- Collects liquid from the two chambers of a diaphragm pump and houses their outlet check balls.
- Datum: the chambers' flat top faces, z = 0, with outlets at x = ±98, y = 0.
- Each outlet has four 5/16-18 tapped holes at ±23 in x and ±29 in y from its centre, 13.5 mm deep, in a 63 x 75 mm flange.
- A 50 mm valve seat lies flush in each outlet. Its upper O-ring, 44 x 2 mm, stands proud and needs a flat face to seal on.
- The ball is 28.6 mm nitrile. Seated, its centre is at z = 7.2 mm; the seat's edge is 24.8 mm across. Fuel can swell it by a quarter in volume. It must stay captive, and close by its own weight.
- 5 mm solids must pass.
- Outlet: one 1 in NPT female port facing +y.
- Pressure 7 bar; fuels, oils and water at -20 to 80 °C.
- 5,000 a year.

The passage branches and widens over each ball, so no solid core could be drawn out. I cast it in A356 by gravity in a metal die, on a sand core held at both flanges and the port.

The ball sets the inside. A 9 mm lift would open √(12.4² + 16.2²) - 14.3 = 6.1 mm at the seat, enough for the solids while the ball is new; fully swollen, it would leave only 4.1 mm. That is 0.9 mm too little for 5 mm solids, so the underside of the bar over each ball is at z = 32 mm. The lift is then 10.5 mm, and a swollen ball leaves √(12.4² + 16.6²) - 15.4 = 5.3 mm. Four fingers leave a 31.5 mm circle at full lift, and a swollen ball measures 28.6 x ∛1.25 = 30.8 mm. The bar that stops the ball comes from the outer end, which keeps the way into the pipe open.

Domes and pipe follow the core at about 4.5 to 5.5 mm, which leaves no thick lump over the balls. Pressure hardly matters: even at 4.3 mm, a dome sees 0.7 x 21.3 / 4.3 = 3.5 MPa.

The 13 mm flanges bear on lands raised 1.5 mm, milled in one plane. The screw heads get spot faces, because the cast backs have draft.

The model, in CadQuery:

```python
"""Discharge manifold."""

import math
import cadquery as cq

NPT_1 = (33.23, 2.209, 29.369)
NPT_TAPER = 1 / 16
PORT_CHAMFER = 0.4  # beyond the major diameter
CLEAR_D = 8.7
DUCT_X = 98
FLANGE_W = 63
FLANGE_D = 75
FLANGE_R = 8.5
FLANGE_T = 13
LAND_H, LAND_INSET = 1.5, 2  # a manifold bears on its chamber with a raised land
FLANGE_BOLTS = [(DUCT_X + i * 23, j * 29) for i in (-1, 1) for j in (-1, 1)]
MANIFOLD_BOLTS = [(s * x, y) for s in (1, -1) for x, y in FLANGE_BOLTS]
SPOT_D = 17.5
BALL_D = 28.6
BALL_LIFT = 10.5  # lets 5 mm solids pass a swollen ball too
CAGE_R = 20.6
GUIDE_R = 16.6
GUIDE_LEAN = 0.05
SEAT_BORE = 22
SEAT_CONE = 2
SEAT_ANGLE = 35
SEAT_MOUTH = SEAT_BORE / 2 + SEAT_CONE * math.tan(math.radians(SEAT_ANGLE))
BALL_UP = BALL_D / 2 / math.sin(math.radians(SEAT_ANGLE)) - SEAT_MOUTH / math.tan(math.radians(SEAT_ANGLE))
PORT_R, PORT_Y, PORT_THREAD, PORT_DEPTH = 22, 41.5, 19, 23
MANIFOLD_STOCK, TEE_X = 2.2, 60
DISCHARGE_PIPE, DISCHARGE_R, DOME_R, DOME_Z = 33.5, 18.5, 26, 22
PIPE_WALL = 4.5


def outline(corners):
    """A polygon; a third number rounds its corner."""
    points = [cq.Vector(c[0], c[1], 0) for c in corners]
    shape = cq.Sketch().face(cq.Wire.makePolygon(points, close=True))
    for u, v, radius in (c for c in corners if len(c) == 3):
        shape = shape.vertices(cq.selectors.NearestToPointSelector((u, v, 0))).fillet(radius).reset()
    return shape


def mirrored(corners):
    """The corners of a half outline, followed by those across its second axis."""
    return corners + [(-u, *rest) for u, *rest in corners[::-1] if u]


def spin(corners, origin, direction):
    """Revolves a half section of (radius, height) corners."""
    axis = cq.Vector(*direction)
    radial = cq.Vector(0, 0, -1) if abs(axis.z) < 0.5 else cq.Vector(0, 1, 0)
    plane = cq.Plane(origin, radial, radial.cross(axis))
    return cq.Workplane(plane).placeSketch(outline(corners)).revolve(360, (0, 0, 0), (0, 1, 0))


def small_end(thread, length):
    """The major diameter of a pipe thread, that far from its mouth."""
    return round(thread[0] - length * NPT_TAPER, 2)


def pipe_port(mouth, direction, thread, length, depth):
    """A chamfered NPT port. Its thread is cut on the 1:16 taper, and stands here plain, as wide as its small end."""
    wide, r, hole = thread[0] / 2 + PORT_CHAMFER, small_end(thread, length) / 2, thread[2] / 2
    return spin([(0, 0), (wide, 0), (r, wide - r), (r, length), (hole, length), (hole, depth), (0, depth)], mouth, direction)


def ball_room(seat, rise):
    """The room round a check ball, which starts 1 mm below the height given as seat."""
    top = seat + rise + CAGE_R
    return spin([(0, seat - 1), (CAGE_R + 1.2, seat - 1), (CAGE_R - 0.2, top, CAGE_R - 0.5), (0, top)], (DUCT_X, 0, 0), (0, 0, 1))


def ball_fingers(height, bar_top, reach):
    """Four fingers in that room guide the ball, and a flat bar that reaches across above it ends its lift."""
    stop, ribs = BALL_UP + BALL_LIFT + BALL_D / 2, []
    for edge, foot, top in ((GUIDE_R, -0.4, height), (-reach, stop, bar_top)):
        section = outline(mirrored([(1.8, -2), (1.8 + top / 60, top)]))
        rib = (
            cq.Workplane("XZ")
            .placeSketch(outline([(edge, foot), (30, foot), (30, top), (edge - (top - foot) * GUIDE_LEAN, top)]))
            .extrude(6, both=True)
            .intersect(cq.Workplane("YZ").placeSketch(section).extrude(40, both=True))
            .edges()
            .filter(lambda e: abs(e.Center().y) > 1 and (abs(e.Center().z - stop) < 0.01 if edge < 0 else e.Center().x < edge))
            .fillet(1)
        )
        ribs.append(rib)
    finger, bar = ribs
    fingers = [finger.rotate((0, 0, 0), (0, 0, 1), angle) for angle in (45, 135, 225, 315)]
    return [rib.translate((DUCT_X, 0, 0)) for rib in [bar] + fingers]


def manifold_flange():
    """The right-hand flange of a manifold, drafted from the parting at y = 0."""
    w, d, back, stock = FLANGE_W / 2, FLANGE_D / 2, FLANGE_T, -MANIFOLD_STOCK
    profile = outline([(0, back + 0.8), (d + 1, back + 0.1), (d + 1, stock + 0.7), (0, stock)])
    return (
        cq.Workplane("XY", origin=(DUCT_X, 0, 0))
        .placeSketch(outline(mirrored([(w + 0.5, 0), (w - 0.2, d, FLANGE_R)])))
        .extrude(20, both=True)
        .intersect(cq.Workplane("YZ").placeSketch(profile).extrude(140, both=True))
        .edges()
        .filter(lambda e: e.Center().y > 1 and abs(e.Center().z - back) < 1)
        .fillet(1.5)
        .mirror("XZ", union=True)
    )


def port_tee(z, radius):
    """The middle of a manifold's pipe, with the 1 in port."""
    mouth = PORT_Y + MANIFOLD_STOCK
    pipe = spin([(0, -TEE_X), (radius, -TEE_X), (radius, TEE_X), (0, TEE_X)], (0, 0, z), (1, 0, 0))
    port = spin([(0, -5), (PORT_R + 0.4, -5, 4.9), (PORT_R - 0.4, mouth), (0, mouth)], (0, 0, z), (0, 1, 0))
    return pipe.union(port).edges("%BSPLINE").fillet(3)


def port_core(z, radius):
    return spin([(0, -radius), (radius, -radius, radius - 0.5), (radius, PORT_Y + 25), (0, PORT_Y + 25)], (0, 0, z), (0, 1, 0))


def finish_manifold(manifold):
    """Machining of the manifold: flanges with their lands, screw holes and port."""
    stock = cq.Workplane("XY", origin=(0, 0, -10)).box(300, 100, 10, centered=(True, True, False))
    flanges = cq.Workplane("XY").pushPoints([(DUCT_X, 0), (-DUCT_X, 0)])
    lands = (
        flanges.rect(FLANGE_W - 2 * LAND_INSET, FLANGE_D - 2 * LAND_INSET)
        .extrude(LAND_H)
        .edges("|Z")
        .fillet(FLANGE_R - LAND_INSET)
    )
    relief = (
        cq.Workplane("XY")
        .pushPoints([(DUCT_X, 0), (-DUCT_X, 0)])
        .rect(FLANGE_W + 2, FLANGE_D + 2)
        .extrude(LAND_H)
        .cut(lands)
    )
    holes = cq.Workplane("XY").pushPoints(MANIFOLD_BOLTS).circle(CLEAR_D / 2).extrude(FLANGE_T)
    spots = cq.Workplane("XY", origin=(0, 0, FLANGE_T)).pushPoints(MANIFOLD_BOLTS).circle(SPOT_D / 2).extrude(3)
    mouth = (0, PORT_Y, DISCHARGE_PIPE)
    facing = cq.Workplane("XZ", origin=mouth).circle(PORT_R + 0.5).extrude(-3)
    return (
        manifold.cut(stock)
        .cut(relief)
        .cut(holes)
        .cut(spots)
        .cut(facing)
        .cut(pipe_port(mouth, (0, -1, 0), NPT_1, PORT_THREAD, PORT_DEPTH))
    )


def discharge_core():
    """The sand core, with its prints."""
    r = DISCHARGE_R - PIPE_WALL
    core = (
        ball_room(LAND_H, DOME_Z - LAND_H)
        .union(spin([(0, -20), (CAGE_R + 1.2, -20), (CAGE_R + 1.2, LAND_H - 1), (0, LAND_H - 1)], (DUCT_X, 0, 0), (0, 0, 1)))
        .union(spin([(0, 0), (r, 0), (r, DUCT_X + r, r - 0.5), (0, DUCT_X + r)], (0, 0, DISCHARGE_PIPE), (1, 0, 0)))
    )
    for rib in ball_fingers(22, 48, 6):
        core = core.cut(rib)
    return core.mirror("YZ", union=True).union(port_core(DISCHARGE_PIPE, r - 0.5))


def discharge_body():
    base, inner = (DUCT_X, 0, 0), DUCT_X - FLANGE_W / 2
    dome = spin([(0, 5), (DOME_R, 5), (DOME_R, DOME_Z + DOME_R, DOME_R - 0.1), (0, DOME_Z + DOME_R)], base, (0, 0, 1))
    pipe = spin(
        [(0, TEE_X), (DISCHARGE_R, TEE_X), (DISCHARGE_R, DUCT_X + DISCHARGE_R, DISCHARGE_R - 0.1), (0, DUCT_X + DISCHARGE_R)],
        (0, 0, DISCHARGE_PIPE),
        (1, 0, 0),
    )
    collar = spin(
        [(0, 4), (DOME_R + 3.5, 4), (DOME_R + 3.5, FLANGE_T - 0.1), (DOME_R + 0.2, FLANGE_T + 0.7, 2.6), (DOME_R - 1, DOME_Z), (0, DOME_Z)],
        base,
        (0, 0, 1),
    )
    # web under the pipe
    web = (
        cq.Workplane("XY", origin=(0, 0, 9.5))
        .placeSketch(outline([(inner + 0.3, 11, 3), (inner + 15, 11), (inner + 15, -11), (inner + 0.3, -11, 3)]))
        .extrude(14)
    )
    return (
        dome.union(pipe)
        .edges("%BSPLINE")
        .fillet(3)
        .union(collar)
        .union(manifold_flange())
        .union(web)
        .mirror("YZ", union=True)
        .union(port_tee(DISCHARGE_PIPE, DISCHARGE_R))
    )


result = finish_manifold(discharge_body().cut(discharge_core()))
```
